Parts sometimes climb on each other's backs as they leave a feeder bowl, and then jam in the track beyond. Please design a small keeper to prevent it. Two are needed on each machine, 75 and 195 mm along the outlet from the bowl's axis, so 24 a year.

The outlet is an open stainless channel, 27 mm wide inside, with walls 1.21 mm thick and 10 mm high above its floor. The keeper belongs on the outer wall. The parts are plastic, 40 x 20 x 7 mm, and run lengthwise in single file against either wall. They weigh 2 g, so forces are negligible, but the whole outlet shakes at 50 Hz. The operator must still be able to see the parts and free them from above.

The walls' tops are 10 mm above the floor and a part is 7 mm high. A flat foot lying on the outer wall's top therefore leaves 3 mm over a single part and stops one that rides on another.

The foot reaches 14 mm in from the wall's outer face, 12.8 mm of it over the channel. A 20 mm part against the far wall leaves 7 mm free on this side, so the foot still covers it by nearly 6 mm. More than half of the channel stays open to view and to a finger.

The clip is 18 mm wide. Its other leg stands 22 mm up outside the wall.

It is 1.52 mm 304 sheet, laser cut and bent once. Being stainless like the outlet, it is simply welded to the wall, and nothing can shake loose. Tumbling rounds the edges that the parts brush against.

The model, in build123d:

```python
"""Outlet clip. Stands on the outlet's outer side; its foot keeps parts from riding up on each other.
The origin is on the wall's top, at its outer face and the middle of the clip's width; y points in over the channel."""

from build123d import *

Z = Vector(0, 0, 1)


def pair(pitch, middle=0):
    return middle - pitch / 2, middle + pitch / 2


CLIP_W = 18
CLIP_H = 22
CLIP_T = 1.52
CLIP_REACH = 14


def outline(points, plane=Plane.XY, rounded=()):
    """A polygon; rounded lists (corner's number, radius)."""
    with BuildSketch(plane) as sketch:
        Polygon(*points, align=None)
        for k, radius in rounded:
            fillet(sketch.vertices().sort_by_distance((*points[k], 0))[0], radius)
    return sketch.sketch


def prism(points, plane, span, rounded=(), mode=Mode.ADD):
    """An outline on XY, XZ or YZ, drawn out over a span of the third axis."""
    way = Vector(*map(abs, plane.z_dir))
    low, high = span if isinstance(span, tuple) else pair(span)
    extrude(outline(points, Plane(way * low, plane.x_dir, plane.z_dir), rounded), high - low, dir=way, mode=mode)


def folded(points, thickness, plane, span):
    """Sheet along a line of corners, lying to its left, bent at a radius of one thickness."""
    corners = [Vector(p) for p in points]
    lefts = [Z.cross(b - a).normalized() for a, b in zip(corners, corners[1:])]
    inner = [c + (a + b) * (thickness / (1 + a.dot(b))) for c, a, b in zip(corners, lefts[:1] + lefts, lefts + lefts[-1:])]
    turns = [(k + 1, a.cross(b).Z > 0) for k, (a, b) in enumerate(zip(lefts, lefts[1:]))]
    radii = [(k, thickness * (1 + left)) for k, left in turns] + [(2 * len(points) - 1 - k, thickness * (2 - left)) for k, left in turns]
    prism([(p.X, p.Y) for p in corners + inner[::-1]], plane, span, radii)


with BuildPart() as part:
    folded([(-2 * CLIP_T, CLIP_H), (-2 * CLIP_T, 0), (CLIP_REACH, 0)], CLIP_T, Plane.YZ, CLIP_W)

result = part.part
```
